- A therapist's worktop beside a gait trainer, at standing height. One per machine, 120 a year.
- On top: an open laptop, 340 mm wide and 244 deep at its base, with a mouse 60 mm wide on its right. A 4 mm rubber mat is glued under them.
- Below: a 5 mm steel plate, 200 mm square, centred, with M5 threads on a 170 mm square.
- A hoist pendant hangs at the right-hand edge, 175 mm back from the centre line. Its neck is 12 mm across and 15.5 mm long under a 20 mm head, and it is lifted off sideways with one hand.
- Load: 200 N anywhere, corners included.
- People walk past it, and it is wiped with disinfectant.

Laptop and mouse side by side need about 405 mm, so the top is 440 mm square. It is plywood, routed from the board and painted white.

The thickness is 15 mm, half a millimetre less than the length of the pendant's neck. It is strong enough: 200 N on a corner acts about 160 mm outside the steel plate, which is 32 N m. On a section 340 mm wide that is 2.5 MPa, a small part of what plywood bears.

Four M5 countersunk holes on the 170 mm square keep the screw heads below the mat. The corners have a 25 mm radius for the people who pass. The outer edges have a 2 mm radius, above and below: paint soon wears through on a sharp edge, and disinfectant then gets into the plywood. The edges of the pendant's notch are only broken with sandpaper before painting, since the head has no more than 3.5 mm a side to rest on, and a 2 mm radius would leave it 1.5 mm.

The pendant's notch is 13 mm wide and 17.5 mm deep, open to the edge. The neck slides in with half a millimetre a side, and the head rests on both flanks. Up and down it has half a millimetre in all, which a thick board and its paint would use up, so the board is picked at no more than 15.2 mm before painting.

CAD program (CadQuery, mm):

```python
"""Shelf."""

import cadquery as cq

SHELF_W = 440
SHELF_T = 15
SHELF_EDGE = 2  # radius that keeps the paint on
PENDANT = (209, 175)
SHELF_SCREWS = 170
CLEAR = {3: 3.4, 4: 4.5, 5: 5.5, 6: 6.6, 8: 9, 10: 11, 12: 13.5, 16: 17.5}

result = (
    cq.Workplane("XY")
    .box(SHELF_W, SHELF_W, SHELF_T, centered=(True, True, False))
    .edges("|Z")
    .fillet(25)
    # underside and top, before the notch is cut: its flanks stay flat for the pendant's head
    .faces("<Z or >Z")
    .edges()
    .fillet(SHELF_EDGE)
    # Holes for ISO 10642 countersunk screws.
    .faces(">Z")
    .workplane(origin=(0, 0, SHELF_T))
    .rarray(SHELF_SCREWS, SHELF_SCREWS, 2, 2)
    .cskHole(CLEAR[5], 2 * 1.12 * 5, 90)
    .faces(">Z")
    .workplane(origin=(0, 0, SHELF_T))
    .center((PENDANT[0] + SHELF_W) / 2, PENDANT[1])
    .slot2D(SHELF_W - PENDANT[0] + 13, 13)
    .cutThruAll()
)
```
